Inside a robot thumb a small motor lies beside a ball screw, 10 mm from axis to axis, and this gear on the screw's end must run at 24/26 of the speed of the motor's 24-tooth pinion. The screw's end is 3 mm in diameter with a flat 0.3 mm deep, and projects 2.8 mm from a ball bearing whose inner ring is 4.1 mm across and whose outer ring starts at 5.9 mm; the gear's pocket is 11.6 mm wide and 3.2 mm deep. It turns at about 800 rpm with up to 38 N mm, greased, and 300 are needed yearly.

The ratio asks for 26 teeth. With 24 on the pinion and axes 10 mm apart, the module is 2 × 10 / 50 = 0.4 mm. The gear is then 11.2 mm across and clears its pocket by 0.2 mm all round.

Brass cuts cleanly at this tooth size and is strong enough. At 38 N mm the teeth carry 38 / 5.2 = 7.3 N, and over a 2.5 mm face that is roughly 20 MPa at the root. The blank is turned and the teeth are hobbed, each 0.06 mm thinner than nominal for backlash.

A hub 4.2 mm wide and 0.3 mm high stands on the bearing's inner ring and keeps the teeth off the outer one. The bore has a flat to match the screw's and 0.03 mm of room for adhesive. The flat carries the torque, and the adhesive holds the gear in place.

The model, in CadQuery:

```python
"""Screw gear."""

import math
import cadquery as cq

RUN = 0.03
JOURNAL_D = 3
FLAT = 0.3
GEAR_MODULE = 0.4
GEAR_TEETH = 26
GEAR_W = 2.5
BACKLASH = 0.06


def gear_outline(wp, module, teeth):
    """An involute gear of 20 degrees pressure angle, with a tooth on +x."""
    pitch, pressure = module * teeth / 2, math.radians(20)
    base, root, tip = pitch * math.cos(pressure), pitch - 1.25 * module, pitch + module

    def roll(r):
        a = math.acos(min(base / r, 1))
        return math.tan(a) - a

    def half(r):
        return math.pi / 2 / teeth - BACKLASH / 2 / pitch + roll(pitch) - roll(r)

    def at(r, a):
        return (r * math.cos(a), r * math.sin(a))

    for k in range(teeth):
        a = math.tau * k / teeth
        start = at(root, a - half(root))
        wp = wp.moveTo(*start) if k == 0 else wp.lineTo(*start)
        wp = (
            wp.threePointArc(at(pitch, a - half(pitch)), at(tip, a - half(tip)))
            .lineTo(*at(tip, a + half(tip)))
            .threePointArc(at(pitch, a + half(pitch)), at(root, a + half(root)))
        )
    return wp.close()


def flatted_bore(wp, d):
    r = (d + RUN) / 2
    x = r - FLAT
    y = math.sqrt(r**2 - x**2)
    return wp.moveTo(x, -y).lineTo(x, y).threePointArc((-r, 0), (x, -y)).close()


bottom = cq.Workplane("XY", origin=(0, 0, -GEAR_W - 0.3))

gear = gear_outline(bottom, GEAR_MODULE, GEAR_TEETH).extrude(GEAR_W)
collar = cq.Workplane("XY", origin=(0, 0, -0.3)).circle(4.2 / 2).extrude(0.3)
bore = flatted_bore(bottom, JOURNAL_D).extrude(GEAR_W + 0.3)

result = gear.union(collar).cut(bore)
```
